- Passes the push of a thumbwheel's screw to four springs, which press a heated platen onto sample tubes in an instrument's lid.
- Datum: the screw's axis; x across, y towards the user.
- Centre: a brass nut with a knurled 12.06 mm spigot and a 15 mm flange on top.
- Springs at (±19, ±26) press from below: 11.5 mm outside, 24.5 mm free, 1.6 N/mm each. Through each runs a 4 mm shoulder, 20 mm long from the platen to a 7 mm head on the carrier. With the lid open they must hold about 46 N in all.
- Two 4 mm guide shoulders with M3 ends, at (±30, 0), slide in the lid's roof and stop rotation under 0.1 N m.
- At the top of the 11 mm travel, two 5.5 mm screw heads at (±26, 17) all but touch it.
- Room: x ±39, y -50 to +35.
- Design load 120 N; warm, damp air.
- 1,500 a year.

One central push has to reach four springs without the piece turning. Every interface lies in one plane, so a flat plate does it: laser-cut S235, 2.66 mm thick, then reamed at the centre, tapped and zinc-plated against the damp.

- **Thickness:** it leaves the springs 20 - 2.66 = 17.34 mm, so they hold 6.4 x (24.5 - 17.34) = 46 N.
- **Strength:** across the middle, the holes leave 52 mm of width. 60 N x 26 mm bends it to 1,560 x 6/(52 x 2.66²) = 25 MPa, far below yield.
- **Outline:** 70 x 64 mm. The springs reach 26 + 5.75 = 31.75 mm from the centre, so the 32 mm half-length just covers them. The width leaves 3.5 mm outside the guide threads.
- **Holes:** 12 mm grips the knurled nut, whose flange takes the push. The grip is only 0.06 mm, which a laser's ±0.1 mm could lose, so this hole is cut at 11.7 mm and reamed to 12 H8. 4.6 mm lets the platen's shoulders slide. The two M3 threads get five turns. Two 7.5 mm holes clear the screw heads above.

The model, in build123d:

```python
"""Carrier."""

from build123d import *

CORE_Y = 94
SHELL_SCREWS = [(-26, 111), (26, 111)]
SPRINGS, GUIDES = [(x, y) for y in (-26, 26) for x in (-19, 19)], [(-30, 0), (30, 0)]  # from the screw's axis
CARRIER_T = 2.66
NUT_D = 12
CUT = Mode.SUBTRACT

with BuildPart() as carrier:
    with BuildSketch():
        RectangleRounded(70, 64, 5)
        for places, d in ((SPRINGS, 4.6), (GUIDES, 3), ([(0, 0)], NUT_D), ([(x, y - CORE_Y) for x, y in SHELL_SCREWS], 7.5)):
            with Locations(*places):
                Circle(d / 2, mode=CUT)
    extrude(amount=CARRIER_T)

result = carrier.part
```
